This shaft drives both front tracks of a toy crawler. Positions are along the shaft from its middle, in mm.

- Two plain bushes, bore 3.04, at ±22.5 to ±26.5
- The driving gear, 6.2 to 12.0, pressed on a 2.94 bore; it must not move toward the middle
- A loose gear cluster, bore 3.15, 12.3 to 22.3, which turns on the shaft at another speed
- A drive cup pressed on each end, bore 2.54; its inner face belongs at ±26.7 and its bore ends at ±34.3

Gear, cluster and bushes are threaded on from the ends and must not be scored on the way. In the worst case one track jams at full speed and 0.5 N m goes to that end. Gear and cups are PA6. Greased case, some damp. 100,000 a year.

One blow on a cut length of wire can raise a collar, so the shaft is cold headed from C10C steel and zinc plated. Nothing is turned away.

The body is 3 mm, to suit the bushes. A 4.4 mm collar, 1.2 mm thick, has its face at 6.2 mm and stops the driving gear.

Beyond ±26.7 mm the shaft steps down to 2.6 mm. Everything with a 3 mm bore then slides over the ends with room to spare, and the steps stop the drive cups. The ends reach ±34 mm, 0.3 mm short of the bottom of the cups' bores, so the step makes contact first. Small tapers at the tips start the press fit.

The thin ends are the weakest section: between the ridges described below they are 2.5 mm across. In a jam they see 16 x 500 / (π x 2.5³) = 163 MPa in shear, within what cold-worked C10C bears.

Without ridges, the shaft slips in a jam. Smooth steel grips damp PA6 (1200 MPa, friction 0.2) with about 16 MPa in a cup and 14 MPa in the gear. That holds 0.2 x 16 x π x 2.6² x 6.4 / 2 = 220 N mm in a cup and 0.2 x 14 x π x 3² x 5.5 / 2 = 220 N mm in the gear, under half of the 500 needed, and less as the plastic relaxes.

So straight ridges are rolled on after heading: 16 on each end from ±27.5 to ±33.5, 2.8 mm across their crests, which still pass the gear's 2.94 bore, and 18 under the gear from 7 to 11.5, 3.2 mm across. They stand 0.13 mm deep in the plastic. In a jam their flanks press on it with 500 / (1.34 x 16 x 6 x 0.13) = 30 MPa in a cup and 500 / (1.54 x 18 x 4.5 x 0.13) = 31 MPa in the gear, which it bears. Rolling takes the steel for the ridges from between them, which leaves the shaft 2.5 mm across there on the ends and 2.9 mm under the gear.

CAD program (build123d, mm):

```python
"""Front shaft."""

from functools import cache
from build123d import *

POD_Y = {"front": 65, "rear": 70}
SHAFT_D, SHAFT_L = 3, {"front": 68, "rear": 116}
SHAFT_END_D, COLLAR_D, COLLAR_T = 2.6, 4.4, 1.2  # the ridged ends pass through gear and bushes; the driving gear stops on the collar
END_RIDGES, GEAR_RIDGES = (16, 2.8), (18, 3.2)  # how many, and the diameter across their crests; they keep cups and gear from slipping
GEAR_RIDGE_Y, RIDGE_H = (7, 11.5), 0.15  # the height is from the grooves between them
BUSH_Y = 25
BUSH_FLANGE = 1.5
FINAL_Y = (6.2, 12)
DISC_Z = (12.4, 14)
SHOULDER = DISC_Z[1] + 0.3  # only for the rear shaft, which isn't made here


def turned(points, mode=Mode.ADD, at=Location(), radii=None):
    """Revolves (r, z) points about z. radii: a radius for each corner that is rounded, by its number."""
    with BuildSketch() as section:
        Polygon(*points, align=None)
        for k, radius in (radii or {}).items():
            fillet(section.vertices().sort_by_distance((*points[k], 0))[0], radius)
    add(at * Solid.revolve(Plane.XZ * section.face(), 360, Axis.Z), mode=mode)


def ridges(count, d, z0, z1):
    """Straight ridges between two z, d across their crests. Rolling takes their steel from the grooves between them."""
    top, root = d / 2, d / 2 - RIDGE_H
    turned([(root, z0), (top, z0), (top, z1), (root, z1)], Mode.SUBTRACT)
    with BuildSketch() as section:
        with PolarLocations(0, count):  # their feet reach 0.05 into the core
            Polygon((root - 0.05, -0.185), (top, -0.025), (top, 0.025), (root - 0.05, 0.185), align=None)
    extrude(Plane.XY.offset(z0) * section.sketch, z1 - z0)


HEX_END_Y = POD_Y["rear"] - SHOULDER - 5.5  # where the rear shaft steps down; not used here
CUP_Y = BUSH_Y + BUSH_FLANGE + 0.2
SHAFT_STEP = {"front": CUP_Y, "rear": HEX_END_Y}  # the end fittings stop on these


def shaft_profile(axle):
    """Stepped down at both ends, as (r, z)."""
    r, end, step, tip = SHAFT_D / 2, SHAFT_L[axle] / 2, SHAFT_STEP[axle], SHAFT_END_D / 2
    half = [(r, step), (tip, step + 0.35), (tip, end - 0.5), (tip - 0.3, end), (0, end)]
    seat = FINAL_Y[0]
    ring = [(r, seat - COLLAR_T - 0.4), (COLLAR_D / 2, seat - COLLAR_T), (COLLAR_D / 2, seat), (r, seat)]
    return [(x, -z) for x, z in half[::-1]] + ring + half


@cache
def make_axle_shaft(axle):
    with BuildPart() as shaft:
        turned(shaft_profile(axle))
        start, end = SHAFT_STEP[axle] + 0.8, SHAFT_L[axle] / 2 - 0.5
        ridges(*END_RIDGES, -end, -start)
        ridges(*GEAR_RIDGES, *GEAR_RIDGE_Y)
        ridges(*END_RIDGES, start, end)
    return shaft.part


result = make_axle_shaft('front')
```
